Inside a robot's square steel forearm a jack's eye, 38 mm wide, turns on a 24.94 mm pin that runs from wall to wall. From the forearm's centre plane, each 4 mm wall lies from 27.75 to 31.75 mm out and has a 32.2 mm hole for this part, which has to carry the pin in the wall and keep the eye central with about 1 mm of play. The jack can push or pull 14.4 kN, half on each side; a sheet cover slides past 0.25 mm outside the wall, and the part can only be brought in through a 42 mm wide slot in the forearm's underside. The yearly need is 60.

The wall alone would press on the pin with 7,200/(25×4) = 72 MPa. This spacer is 11.75 mm long and bears on 10.75 mm between its chamfers, which brings that down to 27 MPa.

It is turned from S355, which welds to the forearm. A 32 mm spigot fills the wall's thickness. Behind it a 36 mm shoulder stops against the inside of the wall and reaches 7.75 mm inward, to 20 mm from the centre plane, 1 mm clear of the eye.

A 1.5 mm chamfer round the spigot's outer end holds the weld, which is dressed flush so that the cover passes. Welding moves things, so the bore is first turned to only 24.5 mm, and the welded pair is reamed in line to 25 mm, the size that the program draws.

The part in build123d (millimetres):

```python
"""Eye spacer. Stands in the forearm's wall from inside; its weld lies in the chamfer and is dressed flush

z = 0 is the inside of the wall, 27.75 from the forearm's centre plane, and z points inward to the eye.
The bore is drawn as reamed after welding; it is turned to 24.5 first.
"""

from build123d import *

ARM_PIN = 25
BOOM = 63.5
BOOM_WALL = 4
EYE_SEAT, EYE_PLAY = 32, 1
EYE_W = 38
EYE_SPACER = (BOOM - EYE_W) / 2 - BOOM_WALL - EYE_PLAY


def outline(corners, plane=Plane.XY):
    """A sketch through corners (u, v) or (u, v, radius)."""
    points = [c[:2] for c in corners]
    if sum(a[0] * b[1] - b[0] * a[1] for a, b in zip(points, points[1:] + points[:1])) < 0:
        points.reverse()
    with BuildSketch(plane) as sketch:
        Polygon(*points, align=None)
        for u, v, radius in (c for c in corners if len(c) == 3):
            fillet(sketch.vertices().sort_by_distance((u, v, 0))[0], radius)
    return sketch.sketch


def half_section(steps):
    """The sketch of a turned piece, through corners (diameter, z) or (diameter, z, chamfer)."""
    corners = [Vector(s[0] / 2, s[1]) for s in steps]
    points = []
    for k, (step, here) in enumerate(zip(steps, corners)):
        neighbours = corners[k - 1], corners[(k + 1) % len(corners)]
        points += [here + (n - here).normalized() * step[2] for n in neighbours] if len(step) == 3 else [here]
    return outline([(p.X, p.Y) for p in points], Plane.XZ)


with BuildPart() as part:
    revolve(half_section([(ARM_PIN, -BOOM_WALL, 0.5), (EYE_SEAT, -BOOM_WALL, 1.5), (EYE_SEAT, 0), (EYE_SEAT + 4, 0), (EYE_SEAT + 4, EYE_SPACER, 2),
                          (ARM_PIN, EYE_SPACER, 0.5)]), Axis.Z)

result = part.part
```
